- Closes a relay that stands on a circuit board; inspectors look through it at the contacts.
- Heights are from the board, x from the coil end.
- It slides over a base block 37.68 x 11.0 mm, whose top is at 7.0. Above that, the works are up to 10.7 mm wide.
- It must hold down the drive housing, whose roof is at 21.9 and can be pressed at x 13 to 15, 3.6 to 4.5 mm either side of the middle.
- A card with its top at 22.85 slides beneath and must stay free.
- Beyond x 35.8 the wall between two mains contacts ends in a slot 1.2 mm wide with its floor at 19.2. The cover has to close the air path there.
- Epoxy between 0.5 and 1.4 bonds it to the base. Air must escape while this cures in an oven.
- Relays stand side by side at 13 mm pitch.
- 1,000,000 a year.

Clear amber polycarbonate, V0 grade, shows the contacts. It is injection moulded with 0.5 degrees of draft inside and out, and gated on the rim.

The skirt's side walls are 0.8 mm, so the cover is 12.9 mm wide and leaves 0.1 mm between relays. At 1.0 mm, the least that our moulder fills, it would be 13.3 mm wide and miss the 13 mm pitch by 0.3 mm. The cover therefore goes to a thin-wall moulder, in a grade that is V0 at 0.8 mm. The skirt's end walls and the roof are 1.0 mm.

A 0.15 mm ledge inside, at 7.1, leaves 0.1 mm over the base block. Two ribs reach down 1.1 mm from the ceiling onto the housing's roof. The ceiling at 23.0 leaves the card 0.15 mm of headroom.

A third rib, 1.1 mm thick and 3.8 mm deep, stands in the slot of the dividing wall, so air has no straight path over it.

The vent is a 0.6 mm hole in a sunk corner of the roof. Four pips hold the rim 0.4 mm off the board.

CAD program (CadQuery, mm):

```python
"""Cover.

y is up from the board and z across from the middle. The solid's x starts at the middle of its length, 20 mm from the
coil end; prop_x and rail_end are still counted from the coil end.
"""

import math

import cadquery as cq

draft = 0.5
slope = math.tan(math.radians(draft))
play = 0.05
length = 40
height = 24
width = 12.9
cover_wall = 1
side_wall = 0.8  # thinner, so that relays fit side by side at 13 mm pitch
cover_ledge, cover_r = 0.15, 0.5
rim_y, pip_r, pip_inset = 0.4, 1.3, 5.8
vent_size, vent_depth, vent_r, vent_d, vent_hole = 3.5, 0.5, 1, 1.6, 0.6
prop_x, prop_z = (13, 15), (3.6, 4.5)  # two ribs stand on the housing and set the card's headroom
floor_y = 7
rail_end = 35.8
fork_floor = 19.2
fork_play = 0.1
rib_half = 0.55
housing_top = 21.9


def level(y):
    """A workplane parallel to the circuit board, facing up."""
    return cq.Workplane(cq.Plane(origin=(0, y, 0), xDir=(1, 0, 0), normal=(0, 1, 0)))


def across(half):
    return -half, half


def rounded(plane, x_size, y_size, r):
    """A rectangle with rounded corners, placed on a workplane."""
    return plane.placeSketch(cq.Sketch().rect(x_size, y_size).vertices().fillet(r))


def cover_half(y):
    """Half the cover's outer width at a height."""
    return width / 2 - (y - rim_y) * slope


def make_cover():
    ledge, ceiling = floor_y + 2 * play, height - cover_wall
    ends = length - 2 * cover_wall - (width - 2 * side_wall)  # the inside is so much longer than wide
    room = 2 * (cover_half(ledge) - side_wall - cover_ledge)
    corner = (-length / 2, -width / 2)
    vent = (corner[0] + vent_size / 2, corner[1] + vent_size / 2)

    cover = (
        rounded(level(rim_y), length, width, cover_r)
        .extrude(height - rim_y, taper=draft)
        .faces(">Y")
        .edges()
        .fillet(cover_r / 2)
    )
    mouth = rounded(
        level(rim_y), length - 2 * cover_wall, width - 2 * side_wall, cover_r / 2
    ).extrude(ledge - rim_y, taper=draft)
    cavity = (
        rounded(level(ledge), room + ends, room, cover_r)
        .extrude(ceiling - ledge, taper=draft)
        .faces(">Y")
        .edges()
        .fillet(cover_r / 2)
    )
    cover = cover.cut(mouth).cut(cavity)

    # sunk corner
    sunk_size = 2 * (vent_size + cover_wall)
    sunk = (
        rounded(level(ceiling).center(*corner), sunk_size, sunk_size, vent_r + cover_wall)
        .extrude(-vent_depth)
        .intersect(level(ceiling).rect(room + ends, room).extrude(-vent_depth))
    )
    recess = rounded(
        level(height).center(*corner), 2 * vent_size, 2 * vent_size, vent_r
    ).extrude(-vent_depth)
    cover = cover.union(sunk).cut(recess)
    cover = cover.union(
        level(height - vent_depth).center(*vent).circle(vent_d / 2).extrude(vent_depth / 2)
    )
    # the vent stays open: the relay is flux-proof, not washable
    cover = cover.cut(
        level(height).center(*vent).circle(vent_hole / 2).extrude(-vent_depth - cover_wall)
    )

    props = (
        level(ceiling)
        .pushPoints([(sum(prop_x) / 2 - length / 2, z) for z in across(sum(prop_z) / 2)])
        .rect(prop_x[1] - prop_x[0], prop_z[1] - prop_z[0])
        .extrude(housing_top - ceiling)
    )
    cover = cover.union(props)

    # the rib between the last two poles stands in the base's fork
    rib_start, rib_end = rail_end + 2 * fork_play - length / 2, (length - cover_wall) / 2
    rib = (
        level(ceiling)
        .center((rib_start + rib_end) / 2, 0)
        .rect(rib_end - rib_start, 2 * rib_half)
        .extrude(fork_floor - ceiling, taper=draft)
    )
    cover = cover.union(rib)

    # stand-off pips
    pips = (
        cq.Workplane("XY", origin=(0, 0, width / 2 - side_wall))
        .pushPoints([(x, pip_r) for x in across(length / 2 - pip_inset)])
        .circle(pip_r)
        .extrude(side_wall)
        .intersect(cq.Workplane("XY").box(2 * length, rim_y, 2 * width, centered=(True, False, True)))
    )
    return cover.union(pips).union(pips.mirror("XY"))


result = make_cover()
```
